The sloping tail of a robot's body, undercut at 59° to the roof, needs a removable closure, ten a year, that stands in rain and holds an air temperature and humidity probe away from the body's warmth. Measured down the slope and across from the middle of its top edge, the opening is 248.5 mm long and 228 mm wide; M3 screws enter corner pieces at 64 and 190 down, 94 to each side, and a shelf with a stop button, struck by hand, shares the upper left one, seen from behind, and adds M3 screws on the left at (92, 94), (64, 120) and (92, 120). M12 fittings sit on the left at (70, 66) for a cable, (70, 30) for the probe and (96, 6) for charging, and a roof gutter 6 mm wide ends behind the panel at 11 down, 75 to each side.

The probe decides the material: it must read the air, not the electronics behind it. ABS conducts heat poorly, and the undercut slope shades whatever hangs from it. I cut the panel from flat 4 mm sheet, with no mould.

It is 250 mm wide, 11 mm more than the body on each side. The shelf's outer screws lie at 120 mm, outside the body, and this width still leaves 3.3 mm of plastic beyond their 3.4 mm holes. The length of 249.5 mm covers the opening.

The three fittings share one hole size, 12.2 mm. Two slots of 12 × 8 mm stand at the gutter's ends, so water from the roof runs out through the panel and not into the body. Corners are rounded to 4 mm, because hands and branches meet them. The screw at (64, 94) passes through panel and shelf into a corner piece, which takes part of a blow on the button.

The model, in build123d:

```python
"""Rear panel. White plastic, wider than the body; x runs down it from the middle of its top edge, y to the right as seen from behind, and its outer face is z = 0."""

import math
from build123d import *

CLEAR = {2.5: 2.7, 3: 3.4, 4: 4.5, 5: 5.5, 6: 6.6}  # clearance holes
BODY_W = 228
SKIN_T = 1.5
SIDE_T = 2
ROOF_H = 157
TAIL_ANGLE = 59
NOSE = (-307, -9, 50)
ANGLE_HOLE = 18
REAR_ANGLES = (64, 190)
REAR_W, REAR_T = 250, 4
HATCH_W = 150
DRAIN, DRAIN_AT = (12, 8), 11  # slots in the rear panel, under the ends of the gutter
SHELF_FOOT = 92
BUTTON_Y = -120
GLAND, PROBE, CHARGE = (70, -66), (70, -30), (96, -6)  # down the rear panel and across it
SIDE_X = BODY_W / 2 - SIDE_T
FLOOR_H = NOSE[1] - NOSE[2]
REAR_L = (ROOF_H - FLOOR_H - 2 * SKIN_T) / math.sin(math.radians(TAIL_ANGLE))
ANGLE_X = SIDE_X - ANGLE_HOLE
SHELF_SPOTS = [(SHELF_FOOT, -ANGLE_X), (REAR_ANGLES[0], BUTTON_Y), (SHELF_FOOT, BUTTON_Y)]

with BuildPart() as panel:
    with BuildSketch():
        with Locations((REAR_L / 2 + 0.5, 0)):
            RectangleRounded(REAR_L + 1, REAR_W, 4)
        with Locations(*[(x, y) for x in REAR_ANGLES for y in (-ANGLE_X, ANGLE_X)]):
            Circle(CLEAR[3] / 2, mode=Mode.SUBTRACT)
        with Locations(*SHELF_SPOTS):
            Circle(CLEAR[3] / 2, mode=Mode.SUBTRACT)
        with Locations(GLAND, PROBE, CHARGE):
            Circle(12.2 / 2, mode=Mode.SUBTRACT)
        with Locations((DRAIN_AT, -HATCH_W / 2), (DRAIN_AT, HATCH_W / 2)):
            SlotOverall(*DRAIN, mode=Mode.SUBTRACT)
    extrude(amount=-REAR_T)

result = panel.part
```
